A motion platform stands on a roof frame of rolled steel H beams. Diagonal beams run between two long ones but end at their flange edges. This piece carries a diagonal's web on to the long beam's web.

- All beams: 175 mm high, flanges 90 wide and 8 thick, web 5 thick, root radius 8.
- From the long beam's flange edge to the face of its web: 42.5 mm, measured square to that beam.
- The diagonal runs 30° off that square line. Its end is cut parallel to the long beam.
- The piece lies in line with the diagonal's web, at mid-height.
- Load: at worst 38 kN of vertical shear, when two legs of the platform stop hard over one corner.
- Outdoors, painted with the frame.
- 120 a year.

The gap is 42.5 mm square across, so along the diagonal it is 42.5 / cos 30° = 49.1 mm. Both ends meet faces parallel to the long beam, so both are cut at 30° and the piece is a parallelogram. Turned over, it serves a diagonal that slants the other way.

I saw it from S235 flat, which welds to the beams without special care. The thickness is 5 mm, to continue the web it extends. Between the root radii the long beam's web is flat for 175 - 2 x 16 = 143 mm. A height of 140 stays on that flat with 1.5 mm to spare at each edge, so no corner needs shaping.

The mean shear is 38,000 / (5 x 140) = 54 MPa, and half as much again at mid-height, 81 MPa. S235 yields in shear at about 135. A coped beam end would do the same job, but a short sawn flat is less work than cutting flanges away on a heavy beam.

CAD program (CadQuery, mm):

```python
"""Diagonal web."""

from math import cos, radians, tan
import cadquery as cq

COS30 = cos(radians(30))

FLANGE_W = 90
WEB_T = 5
WEB_H = 140  # a flat carries each web on to the long beam's, in place of a coped end
CROSS_WEB_LENGTH = (FLANGE_W - WEB_T) / 2
DIAGONAL_WEB_LENGTH = CROSS_WEB_LENGTH / COS30  # on the centre line
MITRE = 30

half_length = DIAGONAL_WEB_LENGTH / 2
half_t = WEB_T / 2
skew = half_t * tan(radians(MITRE))

result = (
    cq.Workplane("XY")
    .polyline([
        (-half_length - skew, -half_t),
        (half_length - skew, -half_t),
        (half_length + skew, half_t),
        (-half_length + skew, half_t),
    ])
    .close()
    .extrude(WEB_H / 2, both=True)
)
```
